A flat friction motor drives a planetary gear through this shaft, at 100 rpm and up to 6.8 N m. Heights are from the drive's mounting face.

Three planets of 60 teeth, module 0.6, shift −0.5, stand at 22.5 mm radius from 14 to 20; the ratio calls for a 15-tooth sun. Above come a 608 bearing (8 mm bore) from 20.5 to 27.5, a seal for an 8 mm shaft up to 31, then rotor hubs. These pass the torque on from 31.6 upward and must slide along the shaft. A thin M8 × 0.75 nut over them pulls the shaft up against the lower bearing with 600 N. A 686 bearing (6 mm bore) sits from 45 to 50.

A 2 mm sensor rod runs right through the middle, turning ten times slower, and has to be kept central at the top. Sixteen a year.

Sun and shaft are one piece, because a separate 15-tooth pinion would leave hardly any wall: its root circle is only 8.1 mm. It is turned and hobbed in 42CrMo4, hardened, and ground on both bearing seats.

The sun is 7 mm long and 10.8 mm over its tips, with a shift of +0.5 to match the planets. The ends of its teeth bear on the 608's inner ring and take the 600 N.

The stem is 7.97 mm, so hubs slide on it and it has the size for the nut's thread. Four grooves 2 mm wide pass on the torque. Their floors lie 3.05 mm from the axis, just outside the 6 mm upper seat, so the cutter runs out at the top without touching it. Counting only the 6.1 mm core round its 3 mm bore, 6.8 N m gives about 160 MPa.

From 38.7 up the bore narrows to 2.1 mm and guides the sensor rod.

The model, in build123d:

```python
"""Motor shaft. The sun is cut on its end, and bears on the lower bearing against the preload."""

import math
from build123d import *

EDGE = 0.4  # lead-in chamfer
SLIP = 0.03
MODULE = 0.6
SUN_TEETH = 15
SHIFT = 0.5
BACKLASH = 0.04
ROD_D = 2
SHAFT_D, SUN_Z, SUN_TOP = 8, 13.5, 20.5
SPLINES, SPLINE_W, SPLINE_ROOT, SPLINE_Z = 4, 2, 3.05, 31.2
THREAD_Z = 38.5
TOP_BEARING_Z = 45
SHAFT_BORE = 3
SHAFT_SEAT = 0.005
COVER_BEARING_BORE = 6
COVER_BEARING_W = 5
BOSS_Z = 31


def sin(angle):
    return math.sin(math.radians(angle))


def cos(angle):
    return math.cos(math.radians(angle))


def polar(radius, angle):
    return radius * cos(angle), radius * sin(angle)


def corners(profile):
    """The (radius, z) corners of a turned section, given as (diameter, z) or (diameter, z, chamfer)."""
    points, out = [Vector(p[0] / 2, p[1]) for p in profile], []
    for k, (point, row) in enumerate(zip(points, profile)):
        ends = (points[k - 1], points[(k + 1) % len(points)])
        out += [point + (end - point).normalized() * row[2] for end in ends] if len(row) == 3 else [point]
    return [(p.X, p.Y) for p in out]


def half_section(profile):
    """The sketch that is revolved for a turned piece."""
    with BuildSketch(Plane.XZ) as sketch:
        with BuildLine():
            Polyline(*corners(profile), close=True)
        make_face()
    return sketch.sketch


def tooth_flank(teeth, shift, root, tip, backlash):
    """Three (radius, half angle) points of a 20 degree involute tooth, from root to tip."""
    base = MODULE * teeth / 2 * cos(20)
    involute = lambda radius: math.sqrt((radius / base) ** 2 - 1) - math.acos(base / radius)
    half = (math.pi / 2 + 2 * shift * sin(20) / cos(20) - backlash / MODULE) / teeth + involute(MODULE * teeth / 2)
    start = max(root, base)
    return [(r, math.degrees(half - involute(r))) for r in (start, 0.6 * start + 0.4 * tip, tip)]


def gear_face(teeth, shift):
    root, tip, pitch = MODULE * (teeth / 2 + shift - 1.25), MODULE * (teeth / 2 + shift + 1), 360 / teeth
    flank, edges = tooth_flank(teeth, shift, root, tip, BACKLASH), []
    foot = flank[0][1]
    for at in (k * pitch for k in range(teeth)):
        for way in (-1, 1):
            edges.append(Edge.make_three_point_arc(*[polar(r, at + way * half) for r, half in flank]))
            if flank[0][0] > root:
                edges.append(Edge.make_line(polar(root, at + way * foot), polar(flank[0][0], at + way * foot)))
        edges.append(Edge.make_line(polar(tip, at - flank[2][1]), polar(tip, at + flank[2][1])))
        edges.append(Edge.make_line(polar(root, at + foot), polar(root, at + pitch - foot)))
    return Face(Wire(edges))


SHAFT_TOP, ROD_GUIDE = TOP_BEARING_Z + COVER_BEARING_W, ROD_D + 0.1
LOWER_SEAT = [(SHAFT_D + SHAFT_SEAT, SUN_TOP), (SHAFT_D + SHAFT_SEAT, BOSS_Z - 1)]
UPPER_SEAT = [(COVER_BEARING_BORE + SHAFT_SEAT, TOP_BEARING_Z), (COVER_BEARING_BORE + SHAFT_SEAT, SHAFT_TOP, EDGE)]
SHAFT_STEM = [*LOWER_SEAT, (SHAFT_D - SLIP, BOSS_Z), (SHAFT_D - SLIP, TOP_BEARING_Z, EDGE), *UPPER_SEAT]
SHAFT_HOLLOW = [(ROD_GUIDE, SHAFT_TOP), (ROD_GUIDE, THREAD_Z + 0.16), (SHAFT_BORE, THREAD_Z), (SHAFT_BORE, SUN_Z)]  # its top centres the sensor rod

with BuildPart() as part:
    extrude(Pos(0, 0, SUN_Z) * gear_face(SUN_TEETH, SHIFT), amount=SUN_TOP - SUN_Z, dir=(0, 0, 1))
    revolve(half_section([(0, SUN_TOP), *SHAFT_STEM, (0, SHAFT_TOP)]), Axis.Z)
    revolve(half_section([(0, SHAFT_TOP), *SHAFT_HOLLOW, (0, SUN_Z)]), Axis.Z, mode=Mode.SUBTRACT)
    for k in range(SPLINES):
        with BuildSketch(Plane.YZ.rotated((0, 0, 360 * k / SPLINES)).offset(SPLINE_ROOT)), Locations((0, (SPLINE_Z + SHAFT_TOP) / 2)):
            SlotCenterToCenter(SHAFT_TOP - SPLINE_Z, SPLINE_W, rotation=90)
        extrude(amount=SPLINE_W, mode=Mode.SUBTRACT)

result = part.part
```
